A bracket inside a centrifuge's case guides the lid's release button and a switch plunger, and holds the microswitch. Sizes in mm from the rotor axis (x right, y back) and the bench (z).

- Fixed upward against two bosses at (±18.2, −41), face z 41.4, by 2.9 screws. Case teeth hang 0.7 below that face, from y −30 backward, and can take thrust.
- Button stem 3 mm at x 0, z 26.5. Its 4.3 shoulder must stop at y −50 and brings 50 N backward.
- Plunger tail 3.4 mm at x 0, z 36.
- Their springs, 6.4 and 4.8 outside, seat at y −50 with up to 5 and 4 N.
- Microswitch, 6.4 thick, top face at z 39.2, holes at (−9.75, −34.2) and (−0.25, −34.2), for 2.2 × 13 screws from below.
- Low-voltage wiring nearby; the case also holds mains.
- 30,000 a year.

Plunger and switch must keep their distance, so one moulding locates both. It is injection moulded ABS V0, because mains parts share the case.

A 2.2 mm shelf lies against the two bosses. Its rear edge at y −30 stands in front of the case's teeth, which take the thrust instead of the screws.

An upright leaf hangs from the shelf with its front at y −50. It has guide bores of 3.3 and 3.7 mm, 0.15 mm free all round, and its face seats both springs and stops the button. The 50 N acts 12.7 mm below the shelf: 635 N mm on a leaf 27 wide and 2.5 thick is 23 MPa. Two side ribs, 9.5 mm deep, lower that further.

The switch lies under the shelf. Two bosses rise 5 mm above it, so its screws find 7.2 mm of depth for the 6.6 mm that pass the switch. One slide forms both guide bores.

CAD program (CadQuery, mm):

```python
"""Latch carrier. Guides button and plunger, seats their springs and carries the lid switch."""

import math
import cadquery as cq

WALL = 2.2
DRAFT = 0.6
CLEAR_D = 3.3
NOSE_Z = 36
STEM_Z = 26.5
STEM_D = 3
TAIL_D = 3.4
CARRIER_Y = -50
CARRIER_Z = 39.2
CARRIER_SCREWS = [(-18.2, -41), (18.2, -41)]
CARRIER_END_Y = -30
SWITCH_AT = (-5, -36.2)
SWITCH_SCREWS = [(SWITCH_AT[0] + x, SWITCH_AT[1] + 2) for x in (-4.75, 4.75)]


def both(corners):
    """The right half of an outline, completed by its mirror image."""
    return [*corners, *[(-x, y) for x, y in reversed(corners)]]


def web_outline(inset):
    """The upright web with a rib across each end, drawn in by inset all round."""
    y = CARRIER_Y + WALL / 2 + 0.05
    web = (WALL + 0.3) / 2 - inset
    rib = 9.5 / 2 - inset
    inner, outer = 13.1 - 0.8 + inset, 13.1 + 0.8 - inset
    return both([
        (inner, y - web),
        (inner, y - 0.8 - rib),
        (outer, y - 0.8 - rib),
        (outer, y - 0.8 + rib),
        (inner, y - 0.8 + rib),
        (inner, y + web),
    ])


def carrier_bores():
    bores = cq.Workplane("XZ", origin=(0, CARRIER_Y + WALL + 1, 0))
    for z, d in ((STEM_Z, STEM_D), (NOSE_Z, TAIL_D)):
        bores = bores.moveTo(0, z).circle(d / 2 + 0.15)
    return bores.extrude(30)


top, low = CARRIER_Z + WALL, STEM_Z - 5

plate = (
    cq.Workplane("XY", origin=(0, 0, CARRIER_Z))
    .polyline(both([(15, CARRIER_Y - 5), (21.5, -48), (21.5, CARRIER_END_Y)]))
    .close()
    .extrude(WALL)
    .edges("|Z and (not <Y) and (not >Y)").fillet(3)
    .edges("|Z and <Y").fillet(1)
    .edges("|Z and >Y").fillet(1.5)
)

web = (
    cq.Workplane("XY", origin=(0, 0, low))
    .polyline(web_outline((CARRIER_Z - low) * math.tan(math.radians(DRAFT))))
    .close()
    .workplane(offset=CARRIER_Z - low)
    .polyline(web_outline(0))
    .close()
    .loft(ruled=True)
)

bosses = (
    cq.Workplane("XY", origin=(0, 0, top))
    .pushPoints(SWITCH_SCREWS)
    .circle(2.4)
    .extrude(5, taper=1)
)

result = (
    plate.union(web)
    .union(bosses)
    .copyWorkplane(cq.Workplane("XY", origin=(0, 0, top + 5)))
    .pushPoints(SWITCH_SCREWS)
    .hole(2 * 0.85, 5 + WALL)
    .copyWorkplane(cq.Workplane("XY", origin=(0, 0, top)))
    .pushPoints(CARRIER_SCREWS)
    .hole(CLEAR_D, WALL)
    .cut(carrier_bores())
)
```
